- Needed: 100,000 a year, as the front half of a toy robot's torso, which swivels on the hip and carries two arms and a head by magnets.
- Datum: centre of the waist's bearing face; x across, y up, z into this half.
- Hip below: socket 11.4 mm across and 1.0 deep, in a flat land 16 across.
- Arms and head: spigots 11 across and 0.8 high in rings 15 across, facing x = ±18.6 at y 32.5, and y = 56.
- Back half, in ABS, joint at z = 0. Outline: three waist ribs 28 across, 5 apart; 37 from y 19 to 47; neck 26.5. Tubes of 2.8 bore at (10.5, 42.5) and (-10.5, 22.5). Its ribs and slots mirror this half's at the joint.
- Four discs, 8 x 3, stand about 4 out of the back half, centred at (±14.75, 32.5), (0, 52.15) and (0, 2.05).
- 1 kg dropped from 100 mm, also on the waist end. No disc may escape.

The waist ribs and the arms' sockets would lock in a mould that opened along y. Opening along z, they all release, and so does the half spigot. The shell is injection moulded ABS with 1.6 mm walls.

At the waist I give it a spigot 11 mm across and 0.8 high, which leaves 0.2 mm under its tip, so the load sits on the 15 mm pad. The bearing rings carry no draft.

The discs stand about 4 mm out of the back half, so the two cross-shaped pins stand 6.5 mm proud and line up the shells before the discs meet their slots. The pins have only 0.05 mm of play a side, to keep the two halves of each bearing face level.

Weld ridges 0.4 mm high run round the rim, round each slot and along every rib. Two bulkheads join the side seats, and two struts behind the spigot carry a blow on the waist up to the lower one, so that it does not peel the rim's weld.

The part in build123d (millimetres):

```python
"""Torso front."""

import math
from build123d import *

WALL = 1.5  # depth of the slots' lead-in; half of it is the depth of the pad's root
BARREL_WALL = 1.6  # hip and torso
RIB = 0.9  # at the tip
WELD_RIB = 1  # at the tip of a rib or sleeve that is welded
DRAFT = 1
RIB_DRAFT = 0.5
LEAST_CORNER = 0.9
ROOT_R = 0.4  # inside corners
LEAD_IN = 0.3
PLAY = 0.15  # a side, of a disc across its slot
RIDGE_H = 0.4
RIDGE_W = 0.6
RIDGE_SLOPE = 30
RIDGE_AT = 0.8  # from the outside to the middle of the ridge
RING_AT = 0.65  # from a magnet's slot to the middle of the ridge round it
RIDGE_TIP = RIDGE_W - 2 * RIDGE_H * math.tan(math.radians(RIDGE_SLOPE))
RELIEF = 0.2  # keeps the mouths of the pin tubes off the seam
TUBE_BORE = 2.8
PIN_LENGTH = 3
BARREL_PIN_LENGTH = 6.5  # finds its tube 2 mm before the shell reaches the discs
BARREL_PIN_PLAY = 0.05  # a side; keeps the two halves of each seat level
BARREL_PIN = (10.5, 10)  # from the middle between the side seats; its mate lies opposite
MAGNET_D = 8
MAGNET_H = 3
MAGNET_SEAT_D = 8.2
MAGNET_END_PLAY = 0.3
SEAM_SKIN = 1.2  # the wall over a magnet where the weld runs along it: barrels and head
POCKET = (MAGNET_D + 2 * PLAY, MAGNET_H + MAGNET_END_PLAY)  # a disc's slot in a barrel, across and along its axis
POCKET_SLOPE = 15  # of its lead-in
PAD_D = 15  # thrust ring
PAD_H = 0.2  # above all else on that side of its block
SPIGOT_D = 11
SPIGOT_H = 0.8
SOCKET_D = 11.4
SOCKET_DEPTH = 1
SEAT_D = 16  # the flat land round each socket
SEAT_H = 0.1  # above all else on that side of its barrel
SEAT_SLOPE = 15
SIDE_SEAT_W = 9  # on a barrel's side the land is this wide, and ramps down into the round
SIDE_SEAT_RAMP = 30
BARREL_R = 18.5
COLLAR_R = 26.5 / 2
CORNER_R = 2
END_R = 1.5
END_TRIM = 0.2  # how far the rounded ends run past the bearing faces before they are cut
TORSO_H = 56
TORSO_BARREL = (19, 47)  # from, to
NECK_H = 4.5
BELLOWS_R = 14  # the ribbed waist
BELLOWS_CREST = 3
BELLOWS_GROOVE = 0.5
BELLOWS_PITCH = 5
BELLOWS_COUNT = 3
BELLOWS_FIRST = BELLOWS_CREST - END_TRIM
SHOULDER_UP = 32.5  # above the waist
SEAT_X = BARREL_R + SEAT_H
END_WALL = SOCKET_DEPTH + SEAM_SKIN
ROOM_X = SEAT_X - END_WALL
TORSO = [
    *[
        circle
        for k in range(BELLOWS_COUNT)
        for circle in (
            (BELLOWS_R - BELLOWS_CREST, BELLOWS_FIRST + k * BELLOWS_PITCH, BELLOWS_CREST),
            (COLLAR_R + BELLOWS_GROOVE, BELLOWS_FIRST + (k + 0.5) * BELLOWS_PITCH, -BELLOWS_GROOVE),
        )
    ],
    (BARREL_R - CORNER_R, TORSO_BARREL[0], CORNER_R),
    (BARREL_R - CORNER_R, TORSO_BARREL[1], CORNER_R),
    (COLLAR_R + END_R, TORSO_H - NECK_H, -END_R),
    (COLLAR_R - END_R, TORSO_H + END_TRIM - END_R, END_R),
]


def lean(height, angle=DRAFT):
    """How far a drafted wall moves in over its height."""
    return height * math.tan(math.radians(angle))


def mirrored(circles):
    return [(-x, y, r) for x, y, r in reversed(circles)]


def outline(circles, inset=0.0, z=0.0):
    """The face inside the arcs and tangents round the circles, drawn in by inset, at height z."""
    rounds = [(Vector(x, y), r) for x, y, r in circles]
    normals = [
        (b - a).normalized().rotate(Axis.Z, -math.degrees(math.acos((ra - rb) / (b - a).length)))
        for (a, ra), (b, rb) in zip(rounds, rounds[1:] + rounds[:1])
    ]
    arcs = []
    for (centre, r), before, after in zip(rounds, normals[-1:] + normals[:-1], normals):
        radius = max(r - inset, LEAST_CORNER) if r > 0 else r - inset
        centre -= (before + after) * ((radius - r + inset) / (1 + before.dot(after)))
        arcs.append((centre + before * radius, centre + after * radius, before.rotate(Axis.Z, 90)))
    with BuildSketch(Plane.XY.offset(z), mode=Mode.PRIVATE) as face:
        with BuildLine():
            for (start, end, way), following in zip(arcs, arcs[1:] + arcs[:1]):
                TangentArc(start, end, tangent=way)
                Line(end, following[0])
        make_face()
    return face.sketch


def turned(*points):
    """A solid of revolution about z, from the (radius, z) corners of its side."""
    with BuildPart(mode=Mode.PRIVATE) as solid:
        with BuildSketch(Plane.XZ):
            Polygon((0, points[0][1]), *points, (0, points[-1][1]), align=None)
        revolve(axis=Axis.Z)
    return solid.part


def tube(length):
    """A tube from its mouth at z = 0 up to its root: the socket of a pin."""
    bore, flare = TUBE_BORE / 2, lean(length, RIB_DRAFT)
    with BuildPart(mode=Mode.PRIVATE) as part:
        with BuildSketch(Plane.XZ):
            Polygon((bore, LEAD_IN), (bore + LEAD_IN, 0), (bore + RIB, 0), (bore + RIB + flare, length), (bore - flare, length), align=None)
        revolve(axis=Axis.Z)
    return part.part


def pin(length, proud=PIN_LENGTH, play=PLAY):
    """A cross-shaped pin from its root at z = 0 up to its tip, which stands proud of the seam."""
    tip, web = TUBE_BORE / 2 - play - lean(proud, RIB_DRAFT), RIB + 2 * lean(length, RIB_DRAFT)
    with BuildPart(mode=Mode.PRIVATE) as part:
        with BuildSketch():
            Rectangle(2 * TUBE_BORE, web)
            Rectangle(web, 2 * TUBE_BORE)
        extrude(amount=length, taper=RIB_DRAFT)
        add(turned((tip + lean(length, RIB_DRAFT), 0), (tip, length - 2 * LEAD_IN), (tip - LEAD_IN, length)), mode=Mode.INTERSECT)
    return part.part


def ridge(root, fields, z):
    """A weld ridge that hangs from a joint face at height z. root: its outer edge there; fields: what its tip encloses."""
    with BuildPart(mode=Mode.PRIVATE) as part:
        extrude(Pos(0, 0, z) * root, RIDGE_H, dir=(0, 0, -1), taper=RIDGE_SLOPE)
        extrude(Pos(0, 0, z - RIDGE_H) * fields, RIDGE_H, dir=(0, 0, 1), taper=RIDGE_SLOPE, mode=Mode.SUBTRACT)
    return part.part


def spigot(pad_h):
    """The male joining face: the pad's thrust ring at z = 0, the spigot below it, the pad's root at pad_h."""
    return turned(
        (SPIGOT_D / 2 - LEAD_IN, -SPIGOT_H),
        (SPIGOT_D / 2, LEAD_IN - SPIGOT_H),
        (SPIGOT_D / 2, 0),
        (PAD_D / 2, 0),
        (PAD_D / 2 + lean(pad_h), pad_h),
    )


def seat(ramped):
    """The land of the female joining face, with its top at z = 0."""
    with BuildPart(mode=Mode.PRIVATE) as part:
        add(turned((SEAT_D / 2 + lean(END_WALL, SEAT_SLOPE), -END_WALL), (SEAT_D / 2, 0)))
        if ramped:
            with BuildSketch(Plane.XZ):
                Trapezoid(SIDE_SEAT_W + 2 * lean(END_WALL, 90 - SIDE_SEAT_RAMP), END_WALL, SIDE_SEAT_RAMP, align=(Align.CENTER, Align.MAX))
            extrude(amount=SEAT_D, both=True, mode=Mode.INTERSECT)
    return part.part


def socket(reach):
    """The room of the female joining face: its seat at z = 0, the socket below it, and the way in up to reach."""
    bore, mouth = SOCKET_D / 2, SOCKET_D / 2 + 2 * LEAD_IN
    return turned((bore, -SOCKET_DEPTH), (bore, -LEAD_IN), (mouth, LEAD_IN), (mouth, reach))


def on_seam(at, axis):
    """The place of a joining face that the seam halves; its z is the axis."""
    return Location(Plane((*at, 0), (0, 0, -1), axis))


def seats(height, side_y, male_end):
    """The places of a barrel's female joining faces: both sides, the upper end, and the lower end unless that is male."""
    places = [on_seam((SEAT_X, side_y), (1, 0, 0)), on_seam((-SEAT_X, side_y), (-1, 0, 0)), on_seam((0, height), (0, 1, 0))]
    return places if male_end else [*places, on_seam((0, 0), (0, -1, 0))]


def barrel_sockets(height, side_y, male_end, reach=BARREL_R):
    """The rooms of the sockets. Each dips, so that its floor, which bears nothing, has draft."""
    return [place * Rot(0, RIB_DRAFT, 0) * socket(reach) for place in seats(height, side_y, male_end)]


def pockets(height, side_y, male_end):
    """The middles of a barrel's four magnet slots on its seam, each with its y outward: below, above, and at the sides."""
    lowest, half = SEAM_SKIN - SPIGOT_H if male_end else END_WALL, POCKET[1] / 2
    return [
        Pos(0, lowest + half) * Rot(0, 0, 180),
        Pos(0, height - END_WALL - half),
        Pos(ROOM_X - half, side_y) * Rot(0, 0, -90),
        Pos(half - ROOM_X, side_y) * Rot(0, 0, 90),
    ]


def grown(size, margin):
    return [side + 2 * margin for side in size]


def half_round(circles, inset):
    """Half of a barrel, drawn in by inset: its axis is y, and it lies above z = 0."""
    section = outline(circles + mirrored(circles), inset)
    with BuildPart(mode=Mode.PRIVATE) as part:
        with BuildSketch() as half:
            add(section)
            split(bisect_by=Plane.YZ, keep=Keep.BOTTOM)
        revolve(half.sketch, Axis.Y, 180)
    return part.part


def barrel_fields(height, side_y, male_end, near, far):
    """What a barrel's ribs enclose on its seam. They lie from near to far off the slots: a wall round each slot,
    two bulkheads from side seat to side seat, and two struts behind a spigot. These take a blow, which would else peel the rim's weld."""
    with BuildSketch(mode=Mode.PRIVATE) as fields:
        with Locations((0, height / 2)):
            Rectangle(*grown((2 * ROOM_X, height - 2 * END_WALL), near))
        with Locations((0, side_y)), GridLocations(0, POCKET[0] + near + far, 1, 2):
            Rectangle(3 * BARREL_R, far - near, mode=Mode.SUBTRACT)
        if male_end:
            with GridLocations(POCKET[0] + near + far, 0, 2, 1):
                Rectangle(far - near, side_y - POCKET[0] / 2 - far, align=(Align.CENTER, Align.MIN), mode=Mode.SUBTRACT)
        with Locations(*pockets(height, side_y, male_end)):
            Rectangle(*grown(POCKET, far), mode=Mode.SUBTRACT)
            Rectangle(*grown(POCKET, near))
    return fields.sketch


def barrel_room(circles, height, side_y, male_end):
    """The hollow of a half shell: its bays, and four slots, each with a lead-in and a rib that stops its disc half way in."""
    slots = pockets(height, side_y, male_end)
    with BuildPart(mode=Mode.PRIVATE) as room:
        with BuildSketch() as plan:
            add(barrel_fields(height, side_y, male_end, 0, WELD_RIB))
            fillet(plan.vertices(), ROOT_R)
        extrude(amount=BARREL_R, taper=RIB_DRAFT)
        with BuildSketch():
            with Locations((0, height / 2)):
                Rectangle(3 * BARREL_R, height - 2 * END_WALL)
        extrude(amount=BARREL_R, taper=RIB_DRAFT, mode=Mode.INTERSECT)
        add(half_round(circles, BARREL_WALL), mode=Mode.INTERSECT)
        with BuildSketch(Plane.XY.offset(BARREL_R)):
            with Locations(*slots):
                Rectangle(RIB + 2 * lean(BARREL_R - POCKET[0] / 2, RIB_DRAFT), POCKET[1] + WELD_RIB)
        extrude(amount=POCKET[0] / 2 - BARREL_R, taper=RIB_DRAFT, mode=Mode.SUBTRACT)
        with BuildSketch():
            with Locations(*slots):
                RectangleRounded(*grown(POCKET, LEAD_IN), ROOT_R + LEAD_IN)
        extrude(amount=WALL, taper=POCKET_SLOPE)
    return room.part


def barrel_posts(circles, side_y, front):
    """The pins of a front shell or the tubes of a back shell, which grow from the inside of its wall in two opposite bays."""
    across, along = BARREL_PIN
    if front:
        post = Pos(0, 0, BARREL_R) * Rot(180, 0, 0) * pin(BARREL_R + BARREL_PIN_LENGTH, BARREL_PIN_LENGTH, BARREL_PIN_PLAY)
    else:
        post = Pos(0, 0, RELIEF) * tube(BARREL_R)
    with BuildPart(mode=Mode.PRIVATE) as part:
        with Locations(*[(way * (across if front else -across), side_y + way * along) for way in (1, -1)]):
            add(post)
        within = outline(circles + mirrored(circles), BARREL_WALL / 2)
        revolve(split(within, Plane.YZ, mode=Mode.PRIVATE), Axis.Y, mode=Mode.INTERSECT)
    return part.part


def barrel_ridges(circles, height, side_y, male_end):
    """The weld ridges of a front shell: all round the wall and behind each socket, round each slot, and along every rib."""
    section, slots, near = circles + mirrored(circles), pockets(height, side_y, male_end), RING_AT - RIDGE_TIP / 2
    with BuildSketch(mode=Mode.PRIVATE) as root:
        with Locations((0, height / 2)):
            Rectangle(*grown((2 * ROOM_X, height - 2 * END_WALL), RING_AT + RIDGE_W / 2))
        add(outline(section, RIDGE_AT - RIDGE_W / 2), mode=Mode.INTERSECT)
        with Locations(*slots):
            Rectangle(*grown(POCKET, RING_AT + RIDGE_W / 2))
    with BuildSketch(mode=Mode.PRIVATE) as fields:
        add(barrel_fields(height, side_y, male_end, near, near + RIDGE_TIP))
        add(outline(section, RIDGE_AT + RIDGE_TIP / 2), mode=Mode.INTERSECT)
        with Locations(*slots):
            Rectangle(*grown(POCKET, near))
    return ridge(root.sketch, fields.sketch, 0)


circles = TORSO
height = TORSO_H
side_y = SHOULDER_UP
front = True
male_end = True

low = PAD_H if male_end else SEAT_H
left, right, *ends = seats(height, side_y, male_end)
with BuildPart() as part:
    add(half_round(circles, 0))
    with BuildSketch():
        with Locations((0, low)):
            Rectangle(3 * BARREL_R, height - SEAT_H - low, align=(Align.CENTER, Align.MIN))
    extrude(amount=2 * BARREL_R, taper=RIB_DRAFT, mode=Mode.INTERSECT)
    # Joining faces. Only the narrow rings that bear have no draft, so that no block rocks; they shrink clear of the cavity
    add([place * seat(ramped=True) for place in (left, right)])
    add([place * seat(ramped=False) for place in ends])
    add(barrel_sockets(height, side_y, male_end), mode=Mode.SUBTRACT)
    if male_end:
        waist = on_seam((0, 0), (0, 1, 0))
        add(waist * spigot(WALL / 2))
        tip = waist * Pos(0, 0, -SPIGOT_H) * Rot(0, RIB_DRAFT, 0)
        split(bisect_by=Plane(tip))
        add(tip * turned((MAGNET_SEAT_D / 2, SEAM_SKIN), (MAGNET_SEAT_D / 2, SEAM_SKIN + MAGNET_H)), mode=Mode.SUBTRACT)
    split(bisect_by=Plane.XY)
    # Inside
    add(barrel_room(circles, height, side_y, male_end), mode=Mode.SUBTRACT)
    add(barrel_posts(circles, side_y, front))
    if front:
        add(barrel_ridges(circles, height, side_y, male_end))

result = part.part
```
